Seal under the cable hood of a motor; 5,000 a year. The hood straddles the seam between stator and rear cap, and oil or dust may not get in beneath it.

Positions: y rearward from the seam, x from the centre line.
- Hood rim: x ±18, y −3 to 20.5 mm. Inside, the hood is open over x ±8.3, to y 18.5 mm.
- Once screwed down, the gap is 1.2 mm.
- Four hood feet, 5.4 mm wide, stand on the metal at y 3.5 and 13.5 mm. They reach from x ±10.8 out to the sides.
- A grommet's lip lies in the middle: x up to ±5.4, y 0 to 17.5 mm.
- The cable is already fixed to the motor. Its bush, 16 × 10.7 mm, has to pass through the seal.

It is cut from NBR sheet, which stands oil, on a steel-rule die. Sheet of 1.5 mm squeezed into the 1.2 mm gap gives 20%, enough to bridge the small step that the seam may have.

The outline follows the hood's rim, cut back in four bays round the feet with 0.3 mm to spare. Rubber under a foot would hold the hood up. Between a bay and the hood's opening, 2.2 mm of rim still presses on the rubber.

The window is 11 mm wide and 17.5 mm long, so it goes round the grommet's lip. The gasket stays a closed ring: a slit would be easier to fit but would leak. It is slipped over the cable's free end instead, and the window stretches a little at its rounded corners to let the bush through.

CAD program (CadQuery, mm):

```python
"""Hood gasket. Seals the hood on cap and stack, across their seam; drawn at its free thickness."""

import cadquery as cq

HOOD_W = 36
HOOD_FRONT = -3
HOOD_REAR = 20.5
HOOD_SCREW_X = 13.5
HOOD_SCREW_Y = (3.5, 13.5)
FOOT_W = 5.4
GASKET_T = 1.5
OUTLET_D = 8
OUTLET_AT = 12.5
GROMMET_LIP = 1

a, r, w = HOOD_W / 2, FOOT_W / 2 + 0.3, OUTLET_D / 2 + GROMMET_LIP + 0.5
end = OUTLET_AT + OUTLET_D / 2 + GROMMET_LIP

rim = (
    cq.Workplane("XY")
    .center(0, (HOOD_FRONT + HOOD_REAR) / 2)
    .rect(HOOD_W, HOOD_REAR - HOOD_FRONT)
    .extrude(GASKET_T)
)

# The rim is cut back round the hood's feet; the bays are centred on its side edges
bays = (
    cq.Workplane("XY")
    .pushPoints([(x, y) for x in (-a, a) for y in HOOD_SCREW_Y])
    .rect(2 * (a - HOOD_SCREW_X + r), 2 * r)
    .extrude(GASKET_T)
    .edges("|Z")
    .fillet(r - 0.1)
)

# The window round the grommet
window = (
    cq.Workplane("XY")
    .center(0, end / 2)
    .rect(2 * w, end)
    .extrude(GASKET_T)
    .edges("|Z and <Y")
    .fillet(0.5)
    .edges("|Z and >Y")
    .fillet(4)
)

result = rim.cut(bays).cut(window)
```
